- Idle crank of a laboratory shaker. Two of these and a driven crank of equal throw guide a platform round a level 3 mm circle without letting it turn.
- Heights count from the underside of the lowest bearing.
- Fixed frame: two bearings of 8 mm bore at 0 to 6 and 7 to 13 mm. A wave washer pushes their outer rings apart with 25 N.
- Platform: one such bearing at 21 to 27 mm, its axis 1.5 mm from the frame's.
- The bearings' inner rings are 11.5 mm across; only these may be touched.
- Cooling fins hang at 30 mm, above the platform bearing.
- Up to 1,500 rpm, overnight. Sideways load up to 133 N: 53 N if one crank takes the whole orbit force, and an estimated 80 N from the warm platform's growth. Tilting pulls the platform bearing up or down with about 44 N.
- Two per machine, 6,000 a year.

All three cranks must have the same throw, or the platform binds. So the part is turned from C45 steel, the pin in offset jaws, and both journals are ground to 8.005 mm for a press fit in the inner rings.

The bearings set the diameter, not strength. With 133 N at the pin, 14 mm above the middle of the upper frame bearing, the journal bends with 133 x 14 / 50 = 37 MPa, which is low for this steel.

Between the journals lies a collar of 13.96 mm. The two 10.5 mm shoulders are 1.5 mm out of line and together need 13.5 mm, so the collar backs both fully. Each shoulder is 1 mm high and touches only an inner ring, which keeps the collar off the seals and outer rings.

The platform can lift as well as press down. A groove of 7.6 x 0.9 mm near each end therefore takes a standard 8 mm circlip. The pin ends at 29 mm, 1 mm below the fins.

CAD program (build123d, mm):

```python
"""Eccentric."""

from build123d import *

UP = (Align.CENTER, Align.CENTER, Align.MIN)
DOWN = (Align.CENTER, Align.CENTER, Align.MAX)
CUT = Mode.SUBTRACT
THROW = 1.5
BEARING_BORE = 8
BEARING_W = 6
JOURNAL_D = BEARING_BORE + 0.005  # k5, between shoulder and circlip
WAVE_H = 1
CLIP_GROOVE = 7.6
CLIP_SLOT = 0.9
SHAFT_END = 2
SHOULDER_D = 10.5
SHOULDER_H = 1
COLLAR_D = 14
SLIP = 0.04
WEIGHT_T = 6
JOURNAL = 2 * BEARING_W + WAVE_H
COLLAR_FROM = JOURNAL + SHOULDER_H
COLLAR_TO = COLLAR_FROM + WEIGHT_T
PIN_FROM = COLLAR_TO + SHOULDER_H
tail = 0

with BuildPart() as shaft:
    if tail:
        Cylinder((BEARING_BORE - SLIP) / 2, tail, align=DOWN)
    with Locations(Pos(0, 0, -SHAFT_END)):
        Cylinder(JOURNAL_D / 2, SHAFT_END + JOURNAL, align=UP)
    with Locations(Pos(0, 0, JOURNAL)):
        Cylinder(SHOULDER_D / 2, SHOULDER_H, align=UP)
    with Locations(Pos(0, 0, COLLAR_FROM)):
        Cylinder((COLLAR_D - SLIP) / 2, COLLAR_TO - COLLAR_FROM, align=UP)
    with Locations((0, THROW, COLLAR_TO)):
        Cylinder(SHOULDER_D / 2, SHOULDER_H, align=UP)
        Cylinder(JOURNAL_D / 2, PIN_FROM + BEARING_W + SHAFT_END - COLLAR_TO, align=UP)
    ends = shaft.edges().filter_by(GeomType.CIRCLE).group_by(Axis.Z)
    chamfer(ends[0] + ends[-1], 0.3)
    with BuildSketch(Plane.XY.offset(-CLIP_SLOT), Plane((0, THROW, PIN_FROM + BEARING_W))):  # grooves for DIN 471
        Circle(BEARING_BORE)
        Circle(CLIP_GROOVE / 2, mode=CUT)
    extrude(amount=CLIP_SLOT, mode=CUT)

result = shaft.part
```
